The spacing slider of a pipette lies outside the body, and the tip carriers lie inside. This part joins them through the right wall; a mirrored one works on the left. We need 4,000 a year.

Coordinates in mm: x right from the middle plane, y forward from the tip row's middle, z up from the fittings' ends, with the row open.
- Slit: y −4.2 to 44.2, z 40.15 to 42.15, in a wall from x 12.4 to 14.4; from x 13.5 outward its top is bevelled upward at 46°. The part enters here from outside, after the body is closed.
- Front carrier: an upright stem of 3.98 at x 0, y 49.7, up to z 41.7. The left part needs its other half.
- Slider: its wing lies against x 16.15, with room from y 4.3 to 27.7 and up to z 47.5. M1.6 screws come in at y 8.3 and 23.5, z 44.5.
- Rivet heads below reach z 39.8.
- Other carriers: the same stems behind the front one, 14.2 apart, and 9 apart with the row closed.
- Ejector spring: upright, 5.4 across, at x 0, y 57.2, up to z 43.
- Motion: 18.2 back, with up to 6 N.

A slit 2 mm high leaves little height, so I use stainless 304 sheet of 1.6 mm, laser-cut and folded once. It has 0.15 mm of room below and 0.25 mm above. The same thickness gives the M1.6 screws 4.6 turns of thread.

The level part is 39.7 mm long and so passes through the 48.4 mm slit. It then moves forward, and its finger reaches the stem beyond the slit's end. A notch 4.1 mm wide takes half the stem, and the finger ends 0.2 mm short of the middle plane. One prong beside the notch could carry all the force: 6 N × 2.3 mm / 1.6 mm³ = 9 MPa.

The fold runs only from y 14.5 to 27.5. After 18.2 mm of travel its rear edge is 0.5 mm from the slit's end, so it can't start further back. The rear screw sits at y 8.3, so the upright ear continues to y 4.5 without a fold beneath it. Reliefs at both ends of the fold keep the sheet from tearing. The front screw's hole starts only 0.4 mm above the fold, which would distort it, so both holes are drilled 1.25 mm and tapped after folding; the model shows them at the thread's full 1.6 mm.

The model, in CadQuery:

```python
"""Right blade. Carries the slider through the slit in the shell."""

import math

import cadquery as cq

CHANNELS = 8
PITCH = 14.2
ROW = [((CHANNELS - 1) / 2 - i) * PITCH for i in range(CHANNELS)]
TOE_BASE = 14.5
STEM = 4
SLIDER_SCREWS = (23.5, 8.3)
SCREW_Z = 44.5
SLIDER_THREAD = 1.6
BLADE_Z, BLADE_T, BLADE_R, EAR_X, EAR_TOP, EAR_Y, FINGER_W = 40.3, 1.6, 1.6, 14.55, 47.3, (4.5, 27.5), 9
BEND_Y, SPINE_Y, FINGER_X = 14.5, 43.7, 10


def blade_outline():
    """The blade's level part: a spine that runs in the slit, and inside the toe a finger whose notch takes the front carrier's stem."""
    edge, y, root, notch = TOE_BASE - 0.3, ROW[0], EAR_X - BLADE_R, STEM / 2 + 0.05
    return [(8, BEND_Y), (root, BEND_Y), (root, EAR_Y[1]), (root - 0.8, EAR_Y[1]), (root - 0.8, EAR_Y[1] + BLADE_T), (edge, EAR_Y[1] + BLADE_T),
            (edge, SPINE_Y), (FINGER_X + 1.5, SPINE_Y), (FINGER_X, SPINE_Y + 0.4), (FINGER_X, y + FINGER_W / 2), (0.2, y + FINGER_W / 2), (0.2, y + notch),
            (2.5, y + notch), (2.5, y - notch), (0.2, y - notch), (0.2, y - FINGER_W / 2), (3, y - FINGER_W / 2), (3, SPINE_Y - 3), (8, SPINE_Y - 10)]


def ear_outline():
    """Corners of the ear, as y and the height over the bend. It reaches back past the bend, so that the wing always covers the slit."""
    top = EAR_TOP - (BLADE_Z + BLADE_T + BLADE_R)
    return [(BEND_Y, 0), (BEND_Y - BLADE_T, 0), (BEND_Y - BLADE_T, -1), (EAR_Y[0], -1), (EAR_Y[0], top), (EAR_Y[1], top), (EAR_Y[1], 0)]


root, centre = EAR_X - BLADE_R, BLADE_Z + BLADE_T + BLADE_R
outer, diagonal = BLADE_R + BLADE_T, math.sqrt(0.5)

level = cq.Workplane("XY", origin=(0, 0, BLADE_Z)).polyline(blade_outline()).close().extrude(BLADE_T)

bend = (
    cq.Workplane("XZ", origin=(0, BEND_Y, 0))
    .moveTo(root, centre - outer)
    .threePointArc((root + outer * diagonal, centre - outer * diagonal), (root + outer, centre))
    .lineTo(root + BLADE_R, centre)
    .threePointArc((root + BLADE_R * diagonal, centre - BLADE_R * diagonal), (root, centre - BLADE_R))
    .close()
    .extrude(-(EAR_Y[1] - BEND_Y))
)

ear = (
    cq.Workplane("YZ", origin=(EAR_X, 0, 0))
    .polyline([(y, centre + h) for y, h in ear_outline()])
    .close()
    .extrude(BLADE_T)
)

screws = (
    cq.Workplane("YZ")
    .pushPoints([(y, SCREW_Z) for y in SLIDER_SCREWS])
    .circle(SLIDER_THREAD / 2)
    .extrude(20)
)

result = level.union(bend).union(ear).cut(screws)
```
